A 13 mm gearmotor turns a worm in a camera head, and this piece joins the motor to the worm's bracket, in line with the worm, 60 times a year. Measured along the worm's axis, the outer ring of a 5 x 9 x 3 mm bearing ends at 14.5 mm in a 9 mm bore that opens at the bracket's face at 15.5 mm, and the motor's face stands at 18.5 mm, with a 6 mm pilot 1.5 mm long and two M1.6 threads 9.5 mm apart. The bracket offers M2 threads 9 and 13.5 mm to one side of the axis and 2.5 mm above it; the space is a trough reaching 7.3 mm to each side and 6.8 mm below, with a roof 7.5 mm above, and beyond the trough the floor is only 2.5 mm below the axis. The worm pushes the bearing outward with up to 45 N, which must be held with next to no play, in dry gas.

Motor, bearing and worm must share one axis, so the plate is milled from 6061 with both locating diameters on that axis. A 9 mm spigot enters the bracket's bore and a 6.03 mm hole takes the motor's pilot. The spigot stops 0.05 mm short of the bearing's outer ring and takes the worm's thrust.

The plate is 3 mm thick, 23 mm long and 12 mm high. The M1.6 heads are sunk from the bearing's side and end just below the face at 15.5 mm.

Both fixing screws are on one side, so the plate is a short cantilever. At the nearer screw's hole, 45 N x 9 mm on a section 4.1 mm wide and 3 mm thick gives about 66 MPa, well within 6061. On that side the lower edge steps up to 0.5 mm below the axis and clears the floor outside the trough.

The model, in FreeCAD:

```python
"""Tilt motor plate. Its origin is the middle of the worm. Its spigot centres the motor and backs the near bearing's outer ring."""

import FreeCAD as App
import Part
from FreeCAD import Vector

PILOT = 0.03
CLEARANCE = {1.6: 1.8, 2: 2.4, 2.5: 2.9, 3: 3.4, 4: 4.5, 5: 5.5, 6: 6.6}
MR95 = (5, 9, 3)
SIDES = -1, 1
WORM_M = 0.5
WORM_D = 7
WORM_TEETH = 40
WORM_CENTRES = (WORM_D + WORM_M * WORM_TEETH) / 2
NEAR_SEAT = 11.5
WORM_FLOAT = 0.05
TILT_WALL = 15.5
TILT_FACE = 18.5
TILT_PILOT_D = 6
TILT_MOTOR_PCD = 9.5
TILT_PLATE_SCREWS, TILT_WEB = [Vector(x, 2.5, TILT_FACE) for x in (-9, -13.5)], 1.3
TILT_MOTOR_SCREWS = [Vector(s * TILT_MOTOR_PCD / 2, 0, TILT_FACE - TILT_WEB) for s in SIDES]


def outline(*corners):
    """A closed face through corners (a, b), or (a, b, chamfer)."""
    points = []
    for before, here, after in zip(corners[-1:] + corners[:-1], corners, corners[1:] + corners[:1]):
        spot = Vector(here[0], here[1], 0)
        if len(here) > 2:
            for other in (before, after):
                direction = (Vector(other[0], other[1], 0) - spot).normalize()
                points.append(spot + direction * here[2])
        else:
            points.append(spot)
    return Part.Face(Part.makePolygon(points + points[:1]))


def drilled(places, d, top, bottom):
    """Cylinders to cut at places, from top down to bottom, both relative to the place."""
    return [Part.makeCylinder(d / 2, top - bottom, place + Vector(0, 0, bottom)) for place in places]


WALL_IN = -2.5
PLATE_SPIGOT_Z, PLATE_HOLLOW_D, TILT_SINK_D = NEAR_SEAT + MR95[2] + WORM_FLOAT, 7.6, 3.3


def tilt_plate_outline():
    return outline((7, -6, 2), (7, 6, 2), (WALL_IN - WORM_CENTRES, 6, 1), (WALL_IN - WORM_CENTRES, -0.5), (-8, -0.5), (-4.5, -6))


face = tilt_plate_outline()
face.translate(Vector(0, 0, TILT_WALL))
plate = face.extrude(Vector(0, 0, TILT_FACE - TILT_WALL))
spigot = Part.makeCylinder((MR95[1] - 0.02) / 2, TILT_WALL - PLATE_SPIGOT_Z, Vector(0, 0, PLATE_SPIGOT_Z))
plate = plate.fuse(spigot).removeSplitter()

holes = drilled([Vector(0, 0, 0)], TILT_PILOT_D + PILOT, TILT_FACE, TILT_FACE - TILT_WEB)
holes += drilled([Vector(0, 0, 0)], PLATE_HOLLOW_D, TILT_FACE - TILT_WEB, PLATE_SPIGOT_Z)
holes += drilled(TILT_MOTOR_SCREWS, TILT_SINK_D, 0, -3)
holes += drilled(TILT_MOTOR_SCREWS, CLEARANCE[1.6], TILT_WEB, 0)
holes += drilled(TILT_PLATE_SCREWS, CLEARANCE[2], 0, TILT_WALL - TILT_FACE)
for hole in holes:
    plate = plate.cut(hole)

result = plate.removeSplitter()
Part.show(result)
```
